Three clear panes meet at each front corner of a hinged guard, and something has to hold them together. 40 a year, one drawing for both corners if you can.

Right-hand corner, datum at the bottom of the post's centre line: x outward, y rearward. The front pane's inner face is at y −6, with 5 mm holes at x 0, z 31, 81 and 131, and a further one near the top at x −3, z 146. The side pane's inner face is at x 8, with holes at z 15, 65 and 115. The top pane's underside is at z 159, with a hole on the centre line. All panes are 6 mm thick and take M4 × 12 screws. The guard weighs 1.6 kg and is lifted by its front edge with about 40 N. Inside, keep within 13 mm of the front pane and 16 mm of the side pane: with the guard shut, a fixed foot stands at y 8 behind the lowest 10 mm, and near the top a cross rail ends at x −8.5.

A straight bar with threads in three directions is enough. I saw it from 16 × 12 mm 6061-T6 flat bar, 159 mm long, then drill and tap it in a jig, tumble and anodise it. Every screw gets about 6 mm of thread, plenty for 40 N.

The front and side threads go right through the bar. Turned half round about its length, the same post therefore fits the left corner. Their heights are 16 mm apart, so the two sets of drillings never cross.

The top thread is blind, 8.5 mm deep, and its drill point reaches down to z 147.8. A front hole on the centre line at z 146 would just break into it. At x −3 the hole passes beside the point and still holds the front pane close to its upper edge.

The part in OpenSCAD (millimetres):

```openscad
// Guard post. Drawn for the right; turned about, it serves the left.

$fn = 96;

eps = 0.01;
M4 = 4;
PITCH = 0.7;  // M4
CORE = 3.3;  // M4
DRILL_POINT = 118;
CONE = tan(90 - DRILL_POINT / 2);
PANE = 6;
GUARD_Z = 45;
GUARD_TOP = 210;
GUARD_UNDER = GUARD_TOP - PANE;
GUARD_POST = [16, 12];
GUARD_SCREW_Z = [76, 126, 176];
GUARD_SIDE_SCREW_Z = [60, 110, 160];
CORNER_SCREW_IN = 3;
CORNER_SCREW_Z = 191;

height = GUARD_UNDER - GUARD_Z;

// A blind hole that ends in the drill's point.
module drilled(d, depth) {
    rotate_extrude()
        polygon([
            [0, eps],
            [0, -depth - d / 2 * CONE],
            [d / 2, -depth],
            [d / 2, eps]
        ]);
}

// A hole with a flat floor.
module bored(d, depth) {
    translate([0, 0, -depth])
        cylinder(d = d, h = depth + eps);
}

// A blind M4 thread, drilled two and a half pitches deeper.
module tapped(depth) {
    drilled(CORE, depth + 2.5 * PITCH);
    bored(M4, depth);
}

module post() {
    difference() {
        translate([-GUARD_POST[0] / 2, -GUARD_POST[1] / 2, 0])
            cube([GUARD_POST[0], GUARD_POST[1], height]);

        translate([0, 0, height])
            tapped(8.5);

        // Through the front
        for (p = [for (z = GUARD_SCREW_Z) [0, z], [-CORNER_SCREW_IN, CORNER_SCREW_Z]])
            translate([p[0], -GUARD_POST[1] / 2, p[1] - GUARD_Z])
                rotate([90, 0, 0])
                    bored(M4, GUARD_POST[1] + eps);

        // Through the side
        for (z = GUARD_SIDE_SCREW_Z)
            translate([GUARD_POST[0] / 2, 0, z - GUARD_Z])
                rotate([0, 90, 0])
                    bored(M4, GUARD_POST[0] + eps);
    }
}

post();
```
